- Four shoes guide a 39 kg counterweight between two upright posts, at up to 0.5 m/s, 16 hours a day, without oil.
- Datum: the rear face of the weight's 12 mm steel back plate, and the machine's centre line.
- Post: painted steel tube, 40 mm square with 5 mm corner radii. Its near face is 2.8 mm behind the datum face and its inner side 94 mm from the centre line.
- The back plate reaches 135 mm from the centre line, so it passes in front of the post. It may be tapped.
- Shoe centres are 130 mm above and below the weight's middle.
- Fixed nuts stand 52 mm behind the datum face; everything must pass them.
- The chain pulls 48.5 mm behind the weight's balance point, with 4 m/s² at reversal.
- Play: at most 1 mm on each guided face.
- 240 a year.

The offset chain tilts the weight with 39 × 13.8 × 0.0485 = 26 N m. Over 260 mm that is 100 N, or 50 N on each shoe. The guided flat is about 40 × 15 mm, so the pressure is only 0.08 MPa, which dry acetal bears easily.

Wear is what fails. At steady speed the pressure is 0.06 MPa, and 16 hours at 0.4 m/s on average are 23 km a day. Plain acetal loses at least 1.3 × 10⁻⁶ mm³ per N m on smooth steel, so 1.3 × 10⁻⁶ × 0.06 × 23 000 = 0.0018 mm a day. The drawn play of 0.8 mm thus passes the 1 mm limit after about 110 days, or sooner on paint, which rubs off as grit. Before the shoes are made, the bar must change to acetal with 20% PTFE, which wears about a quarter as fast, and the posts' guided faces must be left bare. The shoes remain wearing parts: gauge the play monthly and change them before it reaches 1 mm.

Each shoe is milled from acetal bar, 40 × 49 × 48 mm. A slot 41.6 mm wide and 20.8 mm deep wraps three sides of the post with 0.8 mm of play, so a pair guides the weight both ways.

Only 2 mm of acetal fits between post and back plate. That is enough, because the steel plate backs this wall over its whole area. The free rear wall is 5.4 mm.

Two M6 screws run through the solid part beside the slot into the back plate. Their heads sink into 12 mm deep counterbores, so the 49 mm shoe passes the fixed nuts with 3 mm to spare.

CAD program (CadQuery, mm):

```python
"""Weight shoe: x runs along the post from the shoe's middle, y back from the datum face, z outward from 66 mm beside the centre line."""

import math
import cadquery as cq

CLEAR = {3: 3.4, 4: 4.5, 5: 5.5, 6: 6.6, 8: 9, 10: 11, 12: 13.5}

PITCH = 12.7
TEETH = 25
PITCH_R = PITCH / 2 / math.sin(math.pi / TEETH)
DRIVE_Y = 200
COMB_SEAT = 18.5
POST = 40
POST_X = 114
POST_Y = 255
WEIGHT_Y = DRIVE_Y + PITCH_R - COMB_SEAT
SHOE = (40, 49, 48)
SHOE_X = 66
SHOE_PLAY = 0.8
SHOE_SINK = (13, 12)
SHOE_HOLES = [(-9, 13), (9, 13)]
SHOE_FLOOR = POST_X - POST / 2 - SHOE_PLAY - SHOE_X
SHOE_SLOT = [POST_Y - WEIGHT_Y + side * (POST / 2 + SHOE_PLAY) for side in (-1, 1)]

slot = cq.Workplane("XY", origin=(0, SHOE_SLOT[0], SHOE_FLOOR)).box(
    2 * SHOE[0], SHOE_SLOT[1] - SHOE_SLOT[0], SHOE[2] - SHOE_FLOOR, centered=(True, False, False)
)

shoe = (
    cq.Workplane("XY")
    .box(*SHOE, centered=(True, False, False))
    .cut(slot)
    .copyWorkplane(cq.Workplane("ZX", origin=(0, SHOE[1], 0)))
    .pushPoints([(z, x) for x, z in SHOE_HOLES])
    .cboreHole(CLEAR[6], *SHOE_SINK)
)

result = shoe
```
